At the back of a mobile robot's charging recess, something must hold two bare 48 V charging contacts and a socket for a hand charger. Positions are from the recess's centre, seen from outside. The contacts are brass bars 12 x 44 mm, upright at x = -40 and 0, each with M4 threads at y = ±14. The cables' lugs lie under the heads of the screws in these threads, behind the piece, and carry up to 10 A. The socket has an M12 stem at (42, -14) and a 34 x 22 mm flange. The recess's plastic frame ends in a flat rear face of 155 x 77 mm, with screw holes at the corners of a 124 x 68 mm rectangle. The charging station pushes each contact inward with 5 N. Indoor use, one piece a year.

Bare contacts at charging voltage sit directly on this piece, so it has to insulate; a metal plate would need insulating pads and bushes at the contacts. I choose acetal sheet, which is tough and takes up little water. Everything in it is an outline or a through hole, so the laser cuts it complete.

It covers the frame's rear face, 155 x 77 mm with 3 mm corners. Four 3.2 mm holes fix it, four of 4.5 mm take the contacts' screws from behind, and one of 13 mm takes the socket.

The contacts' screws clamp the cables' lugs through the acetal, which creeps. With plain washers these 10 A joints would slacken and could overheat, and acetal burns. So each of the four screws has an M4 conical spring washer between its head and the lug, which follows the acetal as it gives. The screws are tightened to 0.5 N m, which is about 600 N: drawn flat, the washers would have no travel left.

The station pushes the plate away from the frame, so only the corner screws hold it. As a beam 124 mm long with 10 N in the middle, 3 mm of acetal gives about 0.8 mm, which sprung contacts follow.

The part in FreeCAD (millimetres):

```python
"""Dock plate."""

import FreeCAD as App
import Part
from FreeCAD import Vector

CLEAR = {3: 3.4, 4: 4.5, 5: 5.5, 6: 6.6, 8: 9.0, 12: 13.0}
DOCK_WINDOW = (156, 78)
DOCK_BACK_SCREWS = (124, 68)
CONTACT_X = (-40, 0)
SERVICE_AT = (42, -14)


def corners_of(size, centre=(0, 0)):
    return sorted({(centre[0] + i * size[0] / 2, centre[1] + k * size[1] / 2) for i in (-1, 1) for k in (-1, 1)})


def contact_screws():
    """Each has an M4 conical spring washer between its head and the cable's lug."""
    return [(x, y) for x in CONTACT_X for y in (-14, 14)]


length, width, thickness = DOCK_WINDOW[0] - 1, DOCK_WINDOW[1] - 1, 3

plate = Part.makeBox(length, width, thickness, Vector(-length / 2, -width / 2, 0))
plate = plate.makeFillet(3, [e for e in plate.Edges if abs(e.BoundBox.ZLength - thickness) < 0.01])

holes = [(x, y, 1.6) for x, y in corners_of(DOCK_BACK_SCREWS)]
holes += [(x, y, CLEAR[4] / 2) for x, y in contact_screws()]
holes.append((SERVICE_AT[0], SERVICE_AT[1], CLEAR[12] / 2))
for x, y, radius in holes:
    plate = plate.cut(Part.makeCylinder(radius, thickness + 2, Vector(x, y, -1)))

result = plate
Part.show(result)
```
